This is the middle shaft of a two-stage rover gearbox. Positions run along its axis, from the face where the large first-stage gear seats (y = 0).

- First-stage gear: 8.02 mm bore, hub from y 0 to 5, with a 2.5 mm cross hole at y 2.6.
- Second stage: this shaft drives a 52-tooth aluminium gear, module 1, unshifted, on 35 mm centres; its teeth run from y -9 to -1. The ratio is 52:18.
- Bearings: two of 6 x 13 x 5, with their inner faces at y -11 and 11.
- Encoder: a push-on hub with a 4 mm bore, from y 21 to 27.

It carries 0.62 N m at the motors' current limit, and 1.6 N m should the limit fail in a stall. Top speed is 4,000 rpm, in grease. We build three gearboxes a year.

The ratio and centres fix 18 teeth of module 1. I cut them on the shaft itself, which saves a second joint and keeps the teeth true to the journals. 18 teeth need no shift to avoid undercut.

At a stall the teeth carry 1.6 N m / 9 mm = 178 N, about 72 MPa at the root. Strength is easy; wear decides, since each tooth here meshes 2.9 times as often as one on the mating gear. So the shaft is turned and hobbed from heat-treated 42CrMo4, with induction-hardened teeth.

The teeth run from y -10 to 0, 1 mm past the mating gear at each end, and their end face is the first gear's shoulder. The 8 mm sections step down to ground 6 mm journals at y ±11 and so locate both bearings. A 2.5 mm hole at y 2.6 takes the gear's pin. The rear end is 4 mm in diameter and reaches y 26.5, for the encoder's hub.

CAD program (CadQuery, mm):

```python
"""Layshaft, drawn along z: z here is y in the text, from the same zero."""

import cadquery as cq
from math import acos, cos, pi, radians, sin, tan

SHAFT = 6
BEARING_W = 5
LIP = 1.5
PIN = 2.5
SECOND = dict(module=1, small=18, shift=0)
BACKLASH = 0.07
GEARBOX_BEARING = 11
GEARBOX_HALF = GEARBOX_BEARING + BEARING_W + LIP
ENCODER_SHAFT = 4
ENCODER_HUB = (7, 6)
GEAR_SEAT = 8
LAY_TEETH = (-10, 0)
SPUR_PIN_Y = 2.6
SHEET = 3.04


def turn(outer):
    """Revolves (radius, z) points about z; they close on the axis."""
    points = [(0, outer[0][1]), *outer, (0, outer[-1][1])]
    return cq.Workplane("XZ").polyline(points).close().revolve(360, (0, 0, 0), (0, 1, 0))


def stepped(start, steps, edge=0.3):
    """The (radius, z) outline of a turned piece from its (diameter, end) steps, with both ends chamfered."""
    points, z = [], start
    for d, end in steps:
        points += [(d / 2, z), (d / 2, end)]
        z = end
    (r0, z0), (r1, z1) = points[0], points[-1]
    return [(r0 - edge, z0), (r0, z0 + edge), *points[1:-1], (r1, z1 - edge), (r1 - edge, z1)]


def involute(base, radius):
    angle = acos(min(base / radius, 1))
    return tan(angle) - angle


def half_tooth(module, pitch_r, shift, backlash, radius):
    """Half the angle that a 20 degree involute tooth takes at a radius."""
    base = pitch_r * cos(radians(20))
    thickness = module * (pi / 2 + 2 * shift * tan(radians(20))) - backlash
    return thickness / (2 * pitch_r) + involute(base, pitch_r) - involute(base, radius)


def tip_radius(module, teeth, shift):
    return module * (teeth / 2 + 1 + shift)


def spur_gaps(module, teeth, shift, z0, z1):
    """The gaps of a spur gear, to cut from its blank; a tooth stands on +x."""
    pitch_r, tip = module * teeth / 2, tip_radius(module, teeth, shift)
    root = tip - 2.25 * module
    radii = [root + (tip + 0.05 - root) * k / 5 for k in range(6)]
    gaps = [pi / teeth - half_tooth(module, pitch_r, shift, BACKLASH, r) for r in radii]
    flank = [(r * cos(a), r * sin(a)) for r, a in zip(radii, gaps)]
    other = [(x, -y) for x, y in flank]
    gap = (
        cq.Workplane("XY", origin=(0, 0, z0))
        .moveTo(*flank[0])
        .spline(flank[1:], includeCurrent=True)
        .lineTo(tip + module, 0)
        .lineTo(*other[-1])
        .spline(other[-2::-1], includeCurrent=True)
        .threePointArc((root, 0), flank[0])
        .close()
        .extrude(z1 - z0)
        .val()
    )
    return (
        cq.Workplane("XY")
        .polarArray(0, 180 / teeth, 360, teeth)
        .eachpoint(lambda loc: gap.moved(loc))
    )


LAYSHAFT = stepped(
    -GEARBOX_BEARING - BEARING_W,
    [
        (SHAFT, -GEARBOX_BEARING),
        (GEAR_SEAT, LAY_TEETH[0]),
        (2 * tip_radius(SECOND["module"], SECOND["small"], SECOND["shift"]), LAY_TEETH[1]),
        (GEAR_SEAT, GEARBOX_BEARING),
        (SHAFT, GEARBOX_BEARING + BEARING_W),
        (ENCODER_SHAFT, GEARBOX_HALF + SHEET + ENCODER_HUB[1]),
    ],
)


def make_layshaft():
    pin_hole = (
        cq.Workplane("YZ", origin=(-GEAR_SEAT, 0, SPUR_PIN_Y))
        .circle(PIN / 2)
        .extrude(2 * GEAR_SEAT)
    )
    return (
        turn(LAYSHAFT)
        .cut(spur_gaps(SECOND["module"], SECOND["small"], SECOND["shift"], *LAY_TEETH))
        .cut(pin_hole)
    )


result = make_layshaft()
```
